Inside a desk robot one part holds display and microphones against the front frame and carries the main board behind them. 50,000 a year. Datum: picture centre, and the plane of the frame's post ends; x runs to the right as seen from behind.
- Posts: 3.4 mm, at (±17.8, ±16); 1.7 mm screws pass through this part into them.
- Display's back, 31.5 mm wide, from 15.75 mm above centre to 17.95 below: 3.5 mm ahead. Press only on its frame, 15.15 mm from centre.
- Front frame's skirt, inner faces at ±20.05 and ±19.55: ends 3.5 mm ahead and needs backing. A palm pushes with 100 N.
- Microphone board, 9.2 mm high, 4 above centre: back 2.5 mm ahead. Its ends, 6.4 mm high, lie on springy seals at ±17.95, which push them back. Microphones 2.65 mm high sit near ±17.2; a central plug reaches 0.4 mm behind the datum plane.
- Main board: front 4.0 mm behind, with 1.2 mm locating holes at (±17.8, -11.5).
- A lead passes under the lower edge between -12 and -7.4, and a display flex between -2 and 4.

Everything here is a height from one plane, so the part is a 1.4 mm plate with ribs on both sides, injection moulded in ABS without side cores.

Forward, four rails reach the display's frame, interrupted for the microphone board and its lead. Ten props run from the rails out under the skirt and take the palm's push, so the glass does not. Level with the rails all along, the two lower props would also touch the last 2.2 mm of the display's back below the rail, where nothing may press on it. Their ends are therefore cut back by 0.2 mm from the rail to 18.2 mm below centre; beyond that they still reach the skirt. Short pressers above and below each microphone clamp its board right behind the seals.

Cups with a 3.7 mm bore drop over the posts and centre the plate. Behind each stands a 4 mm spacer for the main board. Ribs join spacer to spacer, because the props push on the plate between the screws; they end 0.2 mm short of the board. Two 1.1 mm pegs place it.

A window of 11 x 18 mm clears the microphone plug. A notch 19 mm wide and 1.6 mm deep lets flex and lead pass below, on either side of the prop that crosses it at -5.

The model, in build123d:

```python
"""Carrier, drawn lying flat: x to the right as seen from behind, y up, z to the rear from the plane of the post ends."""

import math
from build123d import *

DRAFT = 0.5  # on the long walls along the pull
SLOPE = math.tan(math.radians(DRAFT))
WALL = 1.7
RIB, TALL_RIB = 1, 1.15  # the first, 60 percent of a wall, stands behind the faces that show
ROOT_R = 0.5
EDGE_BREAK = 0.15
CLOSE_PLAY = 0.1  # round the display and in pilots
SEAT_PLAY = 0.2  # before a rib that only backs a part up
WIDTH = 46
HEIGHT = 45
ROOM_W = WIDTH - 2 * WALL
ROOM_H = HEIGHT - 2 * WALL
BEZEL_GAP = 0.15
BEZEL_PROUD = 1
BEZEL_T = WALL
BEZEL_W = ROOM_W - 2 * BEZEL_GAP
BEZEL_H = ROOM_H - 2 * BEZEL_GAP
BEZEL_BACK = BEZEL_T - BEZEL_PROUD
INLET_V = 4
SKIRT_T = 1.1
POST_U, POST_V, POST_END = 17.8, 16, 6.5
CLEAR_D = 2
KEY_DEPTH = 12.3
SWITCH_H = 1.65
DISPLAY_W = 31.5
DISPLAY_T = 2
DISPLAY_GASKET_T = 0.5
DISPLAY_SQUEEZE = 0.4
DISPLAY_GASKET_W, DISPLAY_GASKET_OPEN = DISPLAY_W + 2 * CLOSE_PLAY, 29.1  # set back from the window's edge
DISPLAY_FRONT = BEZEL_BACK + DISPLAY_GASKET_T * (1 - DISPLAY_SQUEEZE)
DISPLAY_BACK = DISPLAY_FRONT + DISPLAY_T
SEAL_W = 4
SEAL_U = DISPLAY_GASKET_W / 2 + CLOSE_PLAY + SEAL_W / 2
MIC_BOARD_H = 9.2
MIC_BOARD_T = 0.8
MIC_BOARD_FRONT = DISPLAY_BACK + SEAT_PLAY
MIC_BOARD_BACK = MIC_BOARD_FRONT + MIC_BOARD_T
BOARD_T = 1
BOARD_BACK = KEY_DEPTH - SWITCH_H / 2
BOARD_FRONT = BOARD_BACK - BOARD_T
NOTCH_U, NOTCH_W, NOTCH_H, ROUTER_R = -4, 19, 1.6, 0.6  # way for the flex and the microphone lead
PEG_D = 1.1
PEG_L = 0.9
CARRIER_PEG_V = -11.5
MIC_SOCKET_AT = (-9.7, -13.3)
PLATE_T = 1.4
CARRIER_R, CUP_D, CUP_BORE, CUP_H, SPACER_D = 2.9, 5.5, 3.7, 1.2, 4
RAIL_T, LEAD_GAP = 1.15, 6
RAIL_OFFSET = (DISPLAY_W + DISPLAY_GASKET_OPEN) / 4  # all four rails bear on the display's frame, straight behind the gasket
PROP_U, PROP_VS, PROP_LAP = 5, (-9, -3, 11), 0.65  # ten props under the bezel's skirt take a push on the face
RELIEF_END, RELIEF_H = 18.2, 0.2  # in the two lower props, from the rail to just past the display's lower edge
PRESSER_OFFSET, PRESSER_L = 2.3, 4  # on the microphone board, either side of each microphone
CARRIER_WINDOW_W, CARRIER_WINDOW_H, CARRIER_WINDOW_V = 11, 18, 0.5
ON_BASE = (Align.CENTER, Align.CENTER, Align.MIN)


def both(u, v):
    return [(-u, v), (u, v)]


def peg(length):
    """A locating peg with a lead-in."""
    with BuildPart() as pin:
        Cylinder(PEG_D / 2, length, align=ON_BASE)
        chamfer(pin.edges().group_by(Axis.Z)[-1], EDGE_BREAK)
    return pin.part


# Holds the display and the microphone board against the bezel and carries the main board
plate_w, plate_h = 2 * (POST_U + CARRIER_R), 2 * (POST_V + CARRIER_R)
height, rear = BOARD_FRONT - POST_END, Plane.XY.offset(PLATE_T)
prop_u, prop_v = BEZEL_W / 2 - SKIRT_T + PROP_LAP, BEZEL_H / 2 - SKIRT_T + PROP_LAP
with BuildPart() as carrier:
    # Plate, with the roots of the props
    with BuildSketch(mode=Mode.PRIVATE) as props:
        with GridLocations(2 * PROP_U, RAIL_OFFSET + prop_v, 2, 2):
            Rectangle(TALL_RIB, prop_v - RAIL_OFFSET)
        with Locations(*[at for v in PROP_VS for at in both((RAIL_OFFSET + prop_u) / 2, v)]):
            Rectangle(prop_u - RAIL_OFFSET, TALL_RIB)
    with BuildSketch():
        RectangleRounded(plate_w, plate_h, CARRIER_R)
        with Locations((NOTCH_U, -plate_h / 2)):
            RectangleRounded(NOTCH_W, 2 * NOTCH_H, ROUTER_R, mode=Mode.SUBTRACT)
        with Locations((0, CARRIER_WINDOW_V)):
            RectangleRounded(CARRIER_WINDOW_W, CARRIER_WINDOW_H, RIB, mode=Mode.SUBTRACT)
        add(props.sketch)
    extrude(amount=PLATE_T)

    # Rails on the display's frame, open for the microphone board and its lead, and props under the bezel's skirt
    with BuildSketch():
        Rectangle(2 * RAIL_OFFSET + RAIL_T, 2 * RAIL_OFFSET + RAIL_T)
        Rectangle(2 * RAIL_OFFSET - RAIL_T, 2 * RAIL_OFFSET - RAIL_T, mode=Mode.SUBTRACT)
        with Locations((0, INLET_V)):
            Rectangle(plate_w, MIC_BOARD_H + 2 * ROOT_R, mode=Mode.SUBTRACT)
        with Locations((MIC_SOCKET_AT[0], -RAIL_OFFSET)):
            Rectangle(LEAD_GAP, 2 * RIB, mode=Mode.SUBTRACT)
        add(props.sketch)
    extrude(amount=DISPLAY_BACK - POST_END, taper=DRAFT)

    # Relief that keeps the lower props off the display's back below the rail
    rail_edge = RAIL_OFFSET + RAIL_T / 2
    with Locations((0, -rail_edge, DISPLAY_BACK - POST_END)):
        Box(2 * (PROP_U + TALL_RIB), RELIEF_END - rail_edge, RELIEF_H, align=(Align.CENTER, Align.MAX, Align.MIN), mode=Mode.SUBTRACT)

    # Pressers for the microphone board
    with BuildSketch():
        with Locations((0, INLET_V)), GridLocations(2 * SEAL_U, 2 * PRESSER_OFFSET, 2, 2):
            Rectangle(PRESSER_L, TALL_RIB)
    extrude(amount=MIC_BOARD_BACK - POST_END, taper=DRAFT)

    # Cups over the bezel's posts, and spacers under the board
    with BuildSketch():
        with GridLocations(2 * POST_U, 2 * POST_V, 2, 2):
            Circle(CUP_D / 2)
            Circle(CUP_BORE / 2, mode=Mode.SUBTRACT)
    extrude(amount=-CUP_H)
    with BuildSketch(rear):
        with GridLocations(2 * POST_U, 2 * POST_V, 2, 2):
            Circle(SPACER_D / 2)
    extrude(amount=height - PLATE_T, taper=DRAFT)
    fillet(carrier.edges().filter_by(GeomType.CIRCLE).filter_by(lambda e: abs(e.radius - SPACER_D / 2) < 0.01), ROOT_R)

    # Ribs from spacer to spacer, against the push of the seals and the props, and the board's two pegs
    with BuildSketch(rear):
        Rectangle(2 * POST_U + RAIL_T, 2 * POST_V + RAIL_T)
        Rectangle(2 * POST_U - RAIL_T, 2 * POST_V - RAIL_T, mode=Mode.SUBTRACT)
    extrude(amount=height - PLATE_T - SEAT_PLAY)
    with Locations(*[(u, v, height - SEAT_PLAY) for u, v in both(POST_U, CARRIER_PEG_V)]):
        add(peg(SEAT_PLAY + PEG_L))
    with GridLocations(2 * POST_U, 2 * POST_V, 2, 2):
        Cone(CLEAR_D / 2, CLEAR_D / 2 + height * SLOPE, height, align=ON_BASE, mode=Mode.SUBTRACT)

result = carrier.part
```
